Design the back of a fan's motor case. Behind it lie mains leads, a warm coil and a turning shaft.

Datum: the shaft's axis at the joint with the front half; depths run rearward, y is up.
- Front half: 70 mm wide, flat top at y = 22.5 with corners of 16 mm radius, round bottom at -50.5. Its edge has a step 1 mm in and 2.2 mm deep. Screw bosses for 2.9 mm tapping screws are at (±28, -12).
- Motor: the rear bearing, 14 mm across, reaches 15 mm deep and the shaft 17 mm. The bracket that holds this bearing lies across the shaft, 29 mm wide and 13 mm high, and reaches 8 mm deep. The coil's tags, round y = -29, reach 15 mm.
- Slide switch: seat 18 mm deep, two 2.2 mm screws 26 mm apart, upright. The slider is 4.6 mm square and moves 4 mm each way.
- Cord: a snap-in bushing for a 10 mm hole with flats 9 mm apart, in a 2 mm wall, facing down. Pull up to 60 N.
- No lead may touch the rotor or shaft.
- Cooling air must enter; opened only by tool; no earth.
- Rooms up to 35 °C; 200,000 a year.

The leads decide the layout. The switch goes at x = 18, y = -20, beside the coil, so its wires run down and across without passing the shaft. A round shroud, 1 mm thick, closes off the rotor's end as well.

The cover is 26 mm deep, which leaves nearly 7 mm behind the shaft. As part of a mains enclosure it is moulded in flame-retardant PC-ABS V0, with 2.2 mm walls.

A lip, 2 mm long, enters the front half's step all round, so two screws are enough. Their heads lie deep in wells. The slider passes through a second well, which the switch's frame closes, so its slot doesn't open into the wiring.

Slots 2.2 mm wide, low and high in the back, let air in to the coil. They run along the mould's pull.

The bushing needs a flat seat, but the bottom is round. A shallow flat is therefore sunk into it, and a pad inside brings the wall back to 2 mm. One slide forms this seat; everything else opens straight.

CAD program (CadQuery, mm):

```python
"""Rear cover.

The shaft's axis is x = y = 0, and y is up. The joint with the front half lies at z = -64; depths run from there toward -z.
"""

import cadquery as cq

WALL, DRAFT = 2.2, 1  # mouldings
MOTOR_Z = -45
STACK = 16
CASE_W, CASE_TOP, CASE_BOTTOM, CASE_CORNER = 70, 22.5, -50.5, 16
SPLIT_Z, BACK_Z, LIP, LIP_STEP, LIP_PLAY = -64, -90, 2, 1, 0.25
CASE_SCREWS = [(-28, -12), (28, -12)]
VENT_PITCH, VENT_W, VENT_L, VENT_Y, TOP_VENT_L, TOP_VENT_Y = 4.6, 2.2, 20, -24, 12, 6.5
REAR_VENTS = range(-5, 3)
TOP_VENTS = (-6, -5, -4, 4, 5, 6)
SHROUD_R = 12.2
SHROUD_T = 1
SWITCH_X, SWITCH_Y, SWITCH_Z, SWITCH_EARS, SWITCH_THROW = 18, -20, -82, 26, 4  # beside the coil, so that no lead passes the shaft
BUSH_Y = -49.4
BUSH_Z = -79.5
BUSH_HOLE = 10
BUSH_FLATS = 9


def turned(*points):
    """A solid of revolution about z, from its corners (radius, z)."""
    return cq.Workplane("XZ").polyline(points).close().revolve(360, (0, 0, 0), (0, 1, 0))


def rib(length, low, high, width):
    """A rib along x that is width thick at z = low and thickens toward z = high by its draft."""
    root = width + abs(high - low) * 0.021
    return (
        cq.Workplane("YZ")
        .polyline([(-width / 2, low), (width / 2, low), (root / 2, high), (-root / 2, high)])
        .close()
        .extrude(length / 2, both=True)
    )


def vent_slots(places, y=VENT_Y, length=VENT_L):
    return (
        cq.Workplane("XY", origin=(0, 0, BACK_Z))
        .pushPoints([(k * VENT_PITCH, y) for k in places])
        .slot2D(length, VENT_W, 90)
        .extrude(WALL)
    )


def case_outline(inset=0):
    half, centre = CASE_W / 2 - inset, CASE_BOTTOM + CASE_W / 2
    top, radius = CASE_TOP - inset, CASE_CORNER - inset
    return (
        cq.Workplane("XY", origin=(0, 0, SPLIT_Z))
        .moveTo(-half, centre)
        .threePointArc((0, CASE_BOTTOM + inset), (half, centre))
        .lineTo(half, top - radius)
        .tangentArcPoint((-radius, radius))
        .lineTo(-half + radius, top)
        .tangentArcPoint((-radius, -radius))
        .close()
    )


def case(end, inset, corner):
    """A solid half of the case, from the split to z = end."""
    return (
        case_outline(inset)
        .extrude(end - SPLIT_Z + inset, taper=DRAFT)
        .faces("<Z")
        .edges()
        .fillet(corner - inset)
    )


def bush_opening():
    """The bushing's flat seat and its hole with two flats, in the underside of the cover."""
    plane = cq.Workplane("XZ", origin=(0, BUSH_Y, BUSH_Z))
    hole = plane.circle(BUSH_HOLE / 2).extrude(-3)
    flats = plane.rect(2 * BUSH_HOLE, BUSH_FLATS).extrude(-3, combine=False)
    seat = plane.placeSketch(cq.Sketch().rect(18, 12.4).vertices().fillet(2)).extrude(3, taper=-10, combine=False)
    return hole.intersect(flats).union(seat)


def switch_slot(z, grow=0):
    slot = (
        cq.Sketch()
        .rect(5.6 + 2 * grow, 2 * SWITCH_THROW + 5.4 + 2 * grow)
        .vertices()
        .fillet(0.5 + grow)
    )
    return cq.Workplane("XY", origin=(SWITCH_X, SWITCH_Y, z)).placeSketch(slot)


def screw_circles(z, radius):
    return cq.Workplane("XY", origin=(0, 0, z)).pushPoints(CASE_SCREWS).circle(radius)


back = BACK_Z + WALL

# shuts the rotor's end and the shaft off from the leads
shroud = turned(
    (SHROUD_R - 0.35, back - 0.5),
    (SHROUD_R + SHROUD_T + 0.35, back - 0.5),
    (SHROUD_R + SHROUD_T, SPLIT_Z),
    (SHROUD_R, SPLIT_Z),
)
shroud = shroud.cut(rib(40, MOTOR_Z - STACK - 11.5, SPLIT_Z + 1, 14))  # the motor's rear bracket fills this notch

cover = case(BACK_Z, 0, 4).cut(case(BACK_Z, WALL, 4))

# lip
lip = case_outline(LIP_STEP + LIP_PLAY).extrude(LIP).cut(case_outline(WALL).extrude(LIP))
cover = cover.union(lip)

# screw wells
cover = (
    cover.union(screw_circles(SPLIT_Z, 5.3).extrude(back - SPLIT_Z, taper=-0.6))
    .cut(screw_circles(SPLIT_Z - WALL, 3).extrude(BACK_Z - SPLIT_Z, taper=-0.6))
    .cut(screw_circles(SPLIT_Z, 1.65).extrude(-3))
)

cover = cover.union(shroud)

# switch bosses
boss = turned((0, back), (2.6, back), (2.4, SWITCH_Z), (0, SWITCH_Z))
pilot = turned((0, SWITCH_Z - 6.4), (0.82, SWITCH_Z - 6.4), (0.9, SWITCH_Z), (0, SWITCH_Z))
for y in (SWITCH_Y - SWITCH_EARS / 2, SWITCH_Y + SWITCH_EARS / 2):
    cover = cover.union(boss.translate((SWITCH_X, y, 0))).cut(pilot.translate((SWITCH_X, y, 0)))

# a well round the slider, which the switch closes
cover = cover.union(switch_slot(SWITCH_Z, 1.1).extrude(back - SWITCH_Z, taper=-0.6))
cover = cover.cut(switch_slot(BACK_Z).extrude(SWITCH_Z - BACK_Z, taper=-0.6))

cover = cover.cut(vent_slots(REAR_VENTS)).cut(vent_slots(TOP_VENTS, TOP_VENT_Y, TOP_VENT_L))

# makes the wall 2 thick under the bushing's barbs
cover = cover.union(rib(14, BUSH_Z + 8, back - 0.5, 1.1).translate((0, BUSH_Y + 1.35, 0)))
cover = cover.cut(bush_opening())

result = cover
```
